- Squares a fixture to the upright faceplate of a rotary table. Two are used, 305 mm to each side of the centre.
- Each sits in a slot in the plate's face: 16 mm wide, 6 mm deep, 55 mm long overall with fully round ends. The slot's length points to the centre. In the middle of its floor is an M6 thread, 13 mm deep.
- The fixture has a matching 16 mm slot and must seat flat on the plate.
- Worst case, if the fixture's own screws slip: 5450 N m on two keys at 305 mm radius, 5450 / (2 × 0.305) = 8.9 kN on the side of each.
- It must stay in place while fixtures are changed, and be replaceable from the front.
- Chips and coolant.
- 24 a year.

C45 comes in bright flat bar, already 16 × 12 mm and true on its sides, so only the length has to be sawn. The locating faces need no machining.

Of the 12 mm height, 6 mm fills the slot and 6 mm stands out to meet the fixture. The length is 38 mm because the slot is straight for only 55 - 16 = 39 mm. A longer square-ended key would jam in the round ends.

With 38 × 6 mm of side face in contact, the worst load presses with 8900 / 228 = 39 MPa, which C45 takes easily.

One M6 socket screw holds the key from the front. Its counterbore is 11 mm wide and 6.5 mm deep, so the 6 mm head stays half a millimetre below the top and cannot lift the fixture. That leaves 5.5 mm of steel under the head. The key is tumbled to take off the saw burr, then oiled against light rust.

The model, in CadQuery:

```python
"""Fixture key."""

import cadquery as cq

SLOT_W = 16
FIXTURE_KEY, KEY_BOLT_SEAT = (38, SLOT_W, 12), 6.5
CLEAR = {3: 3.6, 5: 5.5, 6: 6.6, 8: 9, 10: 11, 12: 13, 16: 17.5, 20: 22}
COUNTERBORE = {6: 11, 8: 15, 10: 18, 16: 26, 20: 33}

piece = (
    cq.Workplane("XY", origin=(0, 0, -FIXTURE_KEY[2]))
    .box(*FIXTURE_KEY, centered=(True, True, False))
    .faces(">Z")
    .workplane()
    .cboreHole(CLEAR[6], COUNTERBORE[6], KEY_BOLT_SEAT)
)

result = piece
```
